The upper shoe bolts to the press ram and carries the moving half of a stamping die. Datum: plan centre, working face z 0, ram face z 50, y along the strip; room 330 x 450 mm. Positions (x,y):
- Ram: M16 T-bolts (±125,±80).
- Guide bushes, 44.97 diameter, 48 deep: (-100,150), (96,150), (±100,-150). The posts, not the shoe, set their final position.
- Punch plates on z 0: M8x50 screws from the ram side (±58,0/±70/±142); 8 m6 dowels (±58,50/-54), within 0.01, reaching z 22.
- Stripper bolts, heads 16 x 7, resting at z 0 and rising up to 5: (±37,0/±142).
- Stripper springs, 18 outside, 440 N each, against M20x1.5 plugs with inner face at z 37: (±24,±28/±112).
- Sensor spring, 6 outside, M8 plug: (8.5,96).
- Stop posts, M8: (±129,±184).
Bolts and springs must come out without disturbing the dowelled plates. Total force 20.5 kN, up to 180 strokes a minute. Hoisted by M12 eye bolts. Build rate: 20 yearly.

Service shapes this shoe. Stripper bolts and springs must leave through its back, so their holes run right through: 17 mm for the bolt heads, 18.5 mm for the springs. The spring holes end in M20 x 1.5 threads, 18 mm deep, whose plugs take the 440 N. The punch plates can then stay on their dowels.

I mill it from C45 plate, 290 x 400 x 50 mm, since 20 a year will not carry a casting pattern. It is stress-relieved and ground, and the four bush holes are bored in one setting. At 45.00 mm they are 0.03 mm wider than the bushes, for a bonded joint, so each bush can settle on its post before the bond cures.

Dowel holes are 8 mm and 22.5 mm deep; a 7.6 mm hole goes on to the back for a drift. Screw heads are sunk 25 mm, clear of the ram.

Open slots 18 mm wide take the clamp bolts through a 25 mm ledge, in recesses that flare outward for a spanner.

The part in FreeCAD (millimetres):

```python
"""Upper shoe."""

import math

import FreeCAD as App
import Part
from FreeCAD import Vector


def pairs(x, *ys):
    """Places on both sides of the strip."""
    return [(side * x, y) for y in ys for side in (-1, 1)]


PITCH_OF = {3: 0.5, 4: 0.7, 5: 0.8, 8: 1.25, 12: 1.75, 20: 1.5}
CORE = {3: 2.5, 4: 3.3, 5: 4.2, 8: 6.8, 12: 10.2, 20: 18.5}
CLEAR = {3: 3.4, 4: 4.5, 8: 9}
CBORE_D = 14
SHOE_W = 290
SHOE_L = 400
UPPER_T = 50
SHOE_CORNER, SHOE_EDGE = 3, 1
CLAMP_Y, LEDGE_T = 80, 25
RECESS_W, RECESS_DEEP, RECESS_ANGLE, RECESS_R, MOUTH_R = 88, 51, 30, 20, 10
SLOT_W, SLOT_DEEP, SLOT_R = 18, 40, 5  # open slots for the M16 bolts of a ram with T-slots 18, DIN 650
EYE_M, EYE_X, EYE_DEEP, EYE_DOWN, EYE_CSINK = 12, 68, 22, 22, 14  # for M12 eye bolts, DIN 580, fitted with the die on blocks
STOPS = pairs(129, 184, -184)
STOP_THREAD = 16
POST_X, POST_Y, POST_OFFSET = 100, 150, 4  # one post is offset, so that the upper half goes on one way round only
POSTS = [(-POST_X, POST_Y), (POST_X - POST_OFFSET, POST_Y), *pairs(POST_X, -POST_Y)]
BUSH_SEAT_D = 45
PLATE_SCREWS, DOWELS = pairs(58, 142, 70, 0, -70, -142), pairs(58, 50, -54)
DOWEL_BORE = 8
SHOE_GRIP = 25
DOWEL_DEEP = 22.5
KNOCK_OUT = 7.6
FEED = 8
CARRIER_X = 8.5
SENSE_Y = 12 * FEED
SENSOR = (CARRIER_X, SENSE_Y)
GRUB_THREAD = 14
BOLTS = pairs(37, 142, 0, -142)
BOLT_HEAD_HOLE = 17
SPRINGS = pairs(24, 112, 28, -28, -112)
PLUG_M = 20
PLUG_THREAD = 18


def holes(shape, places, d, z0, z1):
    return shape.cut([Part.makeCylinder(d / 2, abs(z1 - z0), Vector(x, y, min(z0, z1))) for x, y in places])


def drill_depth(m, thread):
    return thread + round(3 * PITCH_OF[m])


def tapped(shape, mouths, m, thread):
    """Blind threads; a mouth is a point and the way in."""
    shape = shape.cut([Part.makeCylinder(m / 2, thread, at, way) for at, way in mouths])
    return shape.cut([Part.makeCylinder(CORE[m] / 2, drill_depth(m, thread), at, way) for at, way in mouths])


def side_mouths(width, z, *ys):
    return [(Vector(x, y, z), Vector(-x / abs(x), 0, 0)) for x, y in pairs(width / 2, *ys)]


def eye_mouths(z):
    ends = [(Vector(x, y, z), Vector(0, -y / abs(y), 0)) for x, y in pairs(EYE_X, SHOE_L / 2, -SHOE_L / 2)]
    return ends + side_mouths(SHOE_W, z, 0)


def uprights(shape, x_min, x_max, y_min, y_max):
    """Vertical edges, chosen by their distances from the middle planes."""
    return [e for e in shape.Edges
            if e.BoundBox.ZLength > 1
            and x_min < abs(e.CenterOfMass.x) < x_max
            and y_min < abs(e.CenterOfMass.y) < y_max]


def shoe_foot(height):
    """A shoe's outline at its back, with the bolt slots."""
    foot = Part.makeBox(SHOE_W, SHOE_L, height, Vector(-SHOE_W / 2, -SHOE_L / 2, 0))
    slots = []
    r = SLOT_W / 2
    for x, y in pairs(1, CLAMP_Y, -CLAMP_Y):
        outside = x * (SHOE_W / 2 + 10)
        centre = x * (SHOE_W / 2 - SLOT_DEEP + r)
        end = x * (SHOE_W / 2 - SLOT_DEEP)
        a, b = Vector(outside, y - r, 0), Vector(centre, y - r, 0)
        c, d = Vector(centre, y + r, 0), Vector(outside, y + r, 0)
        wire = Part.Wire([
            Part.LineSegment(a, b).toShape(),
            Part.Arc(b, Vector(end, y, 0), c).toShape(),
            Part.LineSegment(c, d).toShape(),
            Part.LineSegment(d, a).toShape(),
        ])
        slots.append(Part.Face(wire).extrude(Vector(0, 0, height)))
    foot = foot.cut(slots)
    return foot.makeFillet(SLOT_R, uprights(foot, SHOE_W / 2 - 1, SHOE_W / 2 + 1, 0, CLAMP_Y + SLOT_W))


def shoe_deck(z, height):
    """A shoe's outline at its working face, with the recesses for the nuts."""
    deck = Part.makeBox(SHOE_W, SHOE_L, height, Vector(-SHOE_W / 2, -SHOE_L / 2, z))
    recesses = []
    wide = RECESS_W / 2
    narrow = wide - RECESS_DEEP * math.tan(math.radians(RECESS_ANGLE))
    for x, y in pairs(1, CLAMP_Y, -CLAMP_Y):
        mouth, back = x * SHOE_W / 2, x * (SHOE_W / 2 - RECESS_DEEP)
        wire = Part.makePolygon([
            Vector(mouth, y - wide, z),
            Vector(back, y - narrow, z),
            Vector(back, y + narrow, z),
            Vector(mouth, y + wide, z),
            Vector(mouth, y - wide, z),
        ])
        recesses.append(Part.Face(wire).extrude(Vector(0, 0, height)))
    deck = deck.cut(recesses)
    deck = deck.makeFillet(RECESS_R, uprights(deck, 0, SHOE_W / 2 - 2 * SHOE_CORNER, 0, SHOE_L / 2))
    return deck.makeFillet(MOUTH_R, uprights(deck, SHOE_W / 2 - 1, SHOE_W / 2 + 1, 0, CLAMP_Y + RECESS_W))


def shoe_blank(thickness):
    """The shoe with its clamp slots and the threads for eye bolts and stop posts, lying on its back."""
    blank = shoe_foot(LEDGE_T).fuse(shoe_deck(LEDGE_T, thickness - LEDGE_T)).removeSplitter()
    corners = uprights(blank, SHOE_W / 2 - 1, SHOE_W / 2 + 1, SHOE_L / 2 - 1, SHOE_L / 2 + 1)
    blank = blank.makeFillet(SHOE_CORNER, corners)
    rims = [e for e in blank.Edges if e.CenterOfMass.z < 0.01 or e.CenterOfMass.z > thickness - 0.01]
    blank = blank.makeChamfer(SHOE_EDGE, rims)
    eyes = eye_mouths(thickness - EYE_DOWN)
    blank = tapped(blank, eyes, EYE_M, EYE_DEEP)
    blank = blank.cut([Part.makeCone(EYE_CSINK / 2, 0, EYE_CSINK / 2, at, way) for at, way in eyes])
    return tapped(blank, [(Vector(x, y, thickness), Vector(0, 0, -1)) for x, y in STOPS], 8, STOP_THREAD)


shoe = shoe_blank(UPPER_T)
shoe = shoe.transformed(App.Placement(Vector(0, 0, UPPER_T), App.Rotation(Vector(1, 0, 0), 180)).toMatrix())
shoe = holes(shoe, POSTS, BUSH_SEAT_D, 0, UPPER_T)
shoe = holes(shoe, DOWELS, KNOCK_OUT, 0, UPPER_T)
shoe = holes(shoe, DOWELS, DOWEL_BORE, 0, DOWEL_DEEP)
shoe = holes(shoe, PLATE_SCREWS, CLEAR[8], 0, UPPER_T)
shoe = holes(shoe, PLATE_SCREWS, CBORE_D, SHOE_GRIP, UPPER_T)
shoe = holes(shoe, BOLTS, BOLT_HEAD_HOLE, 0, UPPER_T)
shoe = holes(shoe, SPRINGS, CORE[PLUG_M], 0, UPPER_T)
shoe = holes(shoe, SPRINGS, PLUG_M, UPPER_T - PLUG_THREAD, UPPER_T)
shoe = holes(shoe, [SENSOR], CORE[8], 0, UPPER_T)
shoe = holes(shoe, [SENSOR], 8, UPPER_T - GRUB_THREAD, UPPER_T)

result = shoe
Part.show(result)
```
